In the foot of a toy robot, this double gear takes the drive from one pinion and hands it on to the next wheel. It has to slow the drive 3:1 at its input. All teeth are module 0.5 with a 20° pressure angle.

Distances are from the gear's end face, along its shaft. The driving pinion has 10 teeth with a profile shift of +0.4, lies 10 mm away and covers the first 2.3 mm. The driven wheel has 26 unshifted teeth, is 14 mm across, lies 9.2 mm away and stands from 2.5 to 4.5 mm. A boss of the gearbox ends 0.15 mm before the end face; another stands at 7.5 mm. The 2 mm steel shaft is knurled under the gear and turns in the gearbox. Expect up to 10 mN m and about 830 rpm, greased and indoors. Each robot has two, so 200,000 a year.

A ratio of 3:1 from 10 teeth takes a wheel of 30. The 10 mm centre distance is the unshifted one, so the wheel gets a shift of −0.4 to balance the driving pinion's +0.4. The output pinion has 10 teeth and a shift of +0.4: that gives the 9.2 mm centres and nearly removes the undercut that would weaken so few teeth.

The wheel is 2 mm wide, which leaves 0.5 mm to the driven wheel that overlaps it. The pinion runs on to 4.8 mm, past both faces of its partner. At 10 mN m its teeth carry 10 / 2.5 = 4 N. With a form factor of 0.25 that is 4 / (2 × 0.5 × 0.25) = 16 MPa, low for acetal.

Acetal also runs well in grease, and moulding both gears as one piece keeps them in line. The 1.95 mm bore is pressed onto the knurl, with 1.1 mm of plastic under the pinion's teeth. A shallow ring in the end face takes the gate's remains.

The model, in FreeCAD:

```python
"""First gear."""

import math
import FreeCAD as App
import Part
from FreeCAD import Vector

MODULE, BACKLASH, SHIFT, FACE_W = 0.5, 0.06, 0.4, 2
PINION_TEETH = 10
FIRST_TEETH = 30
PRESS_D = 1.95
GEAR_X = [4.2, 1.7, -0.8, -4.4]  # where the wheel on each shaft of the gearbox starts, from the last shaft back to the first; this gear is the third, and the first three stand at equal steps
WEB_RECESS = (2.3, 4.5, 0.3)


def tan(degrees):
    return math.tan(math.radians(degrees))


def polar(r, degrees):
    return r * math.cos(math.radians(degrees)), r * math.sin(math.radians(degrees))


def tooth_angle(teeth, shift, r):
    """Half the angle that an involute tooth takes up at radius r, in degrees."""
    base, involute = MODULE * teeth / 2 * math.cos(math.radians(20)), lambda a: math.tan(a) - a
    thick = MODULE * (math.pi / 2 + 2 * shift * tan(20)) - BACKLASH
    return math.degrees(thick / (MODULE * teeth) + involute(math.radians(20)) - involute(math.acos(min(base / r, 1))))


def spur(teeth, shift, start, end, addendum=1.05):
    """A gear along z, with a tooth on +x."""
    pitch = MODULE * teeth / 2
    root, tip = pitch + MODULE * (shift - 1.25), pitch + MODULE * (shift + addendum)
    low = max(root + 0.1, pitch * math.cos(math.radians(20)))
    edges = []
    for k in range(teeth):
        at = lambda r, side, k=k: Vector(*polar(r, 360 * k / teeth + side * tooth_angle(teeth, shift, r)), start)
        edges += [Part.makeLine(at(root, -1), at(low, -1)), Part.Arc(at(low, -1), at((low + tip) / 2, -1), at(tip, -1)).toShape(),
                  Part.makeLine(at(tip, -1), at(tip, 1)), Part.Arc(at(tip, 1), at((low + tip) / 2, 1), at(low, 1)).toShape(),
                  Part.makeLine(at(low, 1), at(root, 1)), Part.makeLine(at(root, 1), at(root, -1, k + 1))]
    return Part.Face(Part.Wire(edges)).extrude(Vector(0, 0, end - start))


def press_bore(length):
    r, lead = PRESS_D / 2, 0.2
    return Part.makeCylinder(r, length).fuse(Part.makeCone(r + lead, r, lead))


def pinion(start, end):
    return spur(PINION_TEETH, SHIFT, start, end, 0.9)


def web_recess():
    inner, outer, deep = WEB_RECESS
    return Part.makeCone(outer, outer - deep, deep).cut(Part.makeCone(inner, inner + deep, deep))


teeth = FIRST_TEETH
shift = -SHIFT

length = GEAR_X[0] - GEAR_X[1] + FACE_W + 0.3
gear = spur(teeth, shift, 0, FACE_W).fuse(pinion(FACE_W, length)).removeSplitter()
gear = gear.cut(press_bore(length)).cut(web_recess()).removeSplitter()

result = gear
Part.show(result)
```
